- This piece stiffens the corner between a leg and an upper rail of a welded steel stand.
- Datum: the inside corner where the leg's vertical face meets the rail's level underside. They are square to each other and both are mild steel.
- The leg's face is free for 292 mm downward, to the next rail. The underside is 530 mm long, with the same piece at its other end, so each may use 265 mm.
- A weld bead between leg and rail runs through the corner.
- Load: 0.9 kN·m, opening or closing the corner, whenever the robot on the stand stops hard.
- Indoor use, painted with the stand.
- Yearly need: 800 pieces.

A flat triangular gusset welded along both faces does the job, laser cut from 10 mm S235 plate.

Its legs are 230 mm long. That stays inside both limits and leaves 70 mm between the two gussets on one rail. Across the corner the plate is about 160 mm deep, so its modulus is 10 × 160² / 6 = 43,000 mm³, and 0.9 kN·m gives 21 MPa.

The square corner is cut off by 15 mm each way, so that the plate clears the weld already there. The two far tips end in 12 mm blunt noses. A sharp tip would burn away under the torch, while a nose lets the weld run round the end.

The model, in build123d:

```python
"""Pedestal brace. The origin is the inside corner; x runs along the rail's underside, and y down the leg."""

from build123d import *

TAP_DRILL = {3: 2.5, 4: 3.3, 5: 4.2, 6: 5, 8: 6.8, 10: 8.5, 12: 10.2, 16: 14, 20: 17.5}


def drill_size(holes):
    return holes.d if not holes.thread else holes.d - holes.pitch if holes.pitch else TAP_DRILL[holes.d]


LEAD_IN = 1
BRACE = 230
BRACE_T = 10


def outline(corners):
    """A polygon; a corner's third number is its radius, or with a minus its bevel."""
    with BuildSketch() as sketch:
        Polygon(*[c[:2] for c in corners], align=None)
        for x, y, size in (c for c in corners if len(c) > 2):
            (fillet if size > 0 else chamfer)(sketch.vertices().sort_by_distance((x, y, 0))[0], abs(size))
    face = sketch.face()
    return face if face.normal_at().Z > 0 else -face


def spin(profile, at=Location(), mode=Mode.ADD):
    """Revolves a profile of (r, z) about the z of `at`."""
    revolve(at * (Plane.XZ * outline(profile)), Axis(at), mode=mode)


def facing(spot, out):
    """The place at a spot whose z points along `out`."""
    return Plane(spot, z_dir=out).location


def drill(*groups):
    for holes in groups:
        with Locations(*[facing(spot, holes.out) for spot in holes.spots]):
            if holes.thread:
                Hole(holes.d / 2, holes.thread)
            if holes.sink:
                CounterSinkHole(holes.d / 2, holes.sink / 2, holes.depth, 90)
            elif holes.depth > holes.thread:
                Hole(drill_size(holes) / 2, holes.depth)


def machine(*seats):
    for seat in seats:
        r, top = seat.outer / 2, seat.height + 0.5
        wall = [(r, seat.mouth - LEAD_IN), (r + LEAD_IN, seat.mouth), (r + LEAD_IN, top)] if seat.mouth else [(r, top)]
        for spot in seat.spots:
            spin([(seat.inner / 2, 0), (r, 0), *wall, (seat.inner / 2, top)], facing(spot, seat.out), Mode.SUBTRACT)


face = outline([(15, 0), (BRACE, 0), (BRACE, 12), (12, BRACE), (0, BRACE), (0, 15)])
thickness = BRACE_T
holes = ()
seats = ()

with BuildPart() as part:
    extrude(face, thickness)
    machine(*seats)
    drill(*holes)

result = part.part
```
